- Turns a robot arm's shoulder: takes torque from a worm wheel in the middle to an arm plate's hub at each side.
- Positions are from the arm's middle plane, the same on both sides.
- Worm wheel: 20 mm bore, out to 26.5 mm, two opposite 6 mm keyways.
- Shim and ring, then a 20 × 32 × 7 ball bearing from 30 to 37 mm, then another ring.
- Hubs: 20 mm bore, 40 to 60 mm, two opposite 6 mm keyways each.
- All these are slid on from the ends and must be clamped as one stack by a washer at each end.
- Torque: 85 N m, 130 N m peak, half to each hub, in both directions.
- Outdoors, some dust. One a year.

Since the whole stack slides on from both ends, the shaft is a plain 20 mm bar without shoulders. It is turned from 303 stainless, which resists the weather and cuts easily.

It is 118.6 mm long, so each end stays 0.7 mm inside its hub. The end washers, on M6 threads, then press on the hubs and clamp the stack instead of stopping on the shaft.

Keys go in opposite pairs. At 130 N m each of the wheel's keys carries 6.5 kN on about 39 × 2.5 mm, or 67 MPa. Each hub key carries 3.25 kN on 18 × 2.5 mm, or 72 MPa; a single key would double that.

The wheel's seats are closed and 45 mm long. The hubs' seats run out at the shaft's ends. All are 3.5 mm deep and leave the bearings' lands whole.

The model, in OpenSCAD:

```openscad
// Shoulder shaft.

$fn = 96;

eps = 0.01;
pitch = 1.0;  // M6
edge = 0.5;  // the lead-in chamfer
joint_shaft_d = 20;
upper_half = 60;
axle_relief = 0.7;  // each end of an arm's axle stays this far inside its stack, so that the washers clamp it with thin plates and bearings too

// DIN 6885, square; depth: of its seat in the shaft
key_w = 6;
key_depth = 3.5;
shoulder_key_l = 45;
shoulder_hub_key_l = 18;

end_thread_d = 6;
end_thread_depth = 14;

shoulder_shaft_half = upper_half - axle_relief;
shoulder_hub_key_z = shoulder_shaft_half - 0.2 - shoulder_hub_key_l / 2;

// [length, z] of each seat
shoulder_seats = [
    [shoulder_key_l, 0],
    for (side = [-1, 1]) [shoulder_hub_key_l + 8, side * (shoulder_hub_key_z + 1)]
];

// A round bar along Z with a chamfer at each end
module bar(d, half) {
    r = d / 2;
    rotate_extrude()
        polygon([
            [0, -half], [r - edge, -half], [r, -half + edge],
            [r, half - edge], [r - edge, half], [0, half]
        ]);
}

// A blind threaded hole, down from the origin: the thread at its major diameter, drilled three pitches on
module threaded_hole(d, depth) {
    r = d / 2;
    core = (d - pitch) / 2;
    deep = depth + 3 * pitch;
    rotate_extrude()
        polygon([
            [0, eps], [0, -deep - core / tan(59)], [core, -deep],
            [core, -depth], [r, -depth], [r, eps]
        ]);
}

// The seat of a key in a shaft along Z, on the side that lies at the angle turn from +X
module keyseat(l, shaft_d, z, turn = 0) {
    rotate([0, 0, turn])
        translate([shaft_d / 2 - key_depth, 0, z])
            rotate([90, 0, 90])
                linear_extrude(key_depth + 1)
                    hull()
                        for (side = [-1, 1])
                            translate([0, side * (l - key_w) / 2])
                                circle(d = key_w);
}

difference() {
    bar(joint_shaft_d, shoulder_shaft_half);

    for (seat = shoulder_seats, turn = [0, 180])
        keyseat(seat[0], joint_shaft_d, seat[1], turn);

    for (end = [0, 1])
        mirror([0, 0, end])
            translate([0, 0, shoulder_shaft_half])
                threaded_hole(end_thread_d, end_thread_depth);
}
```
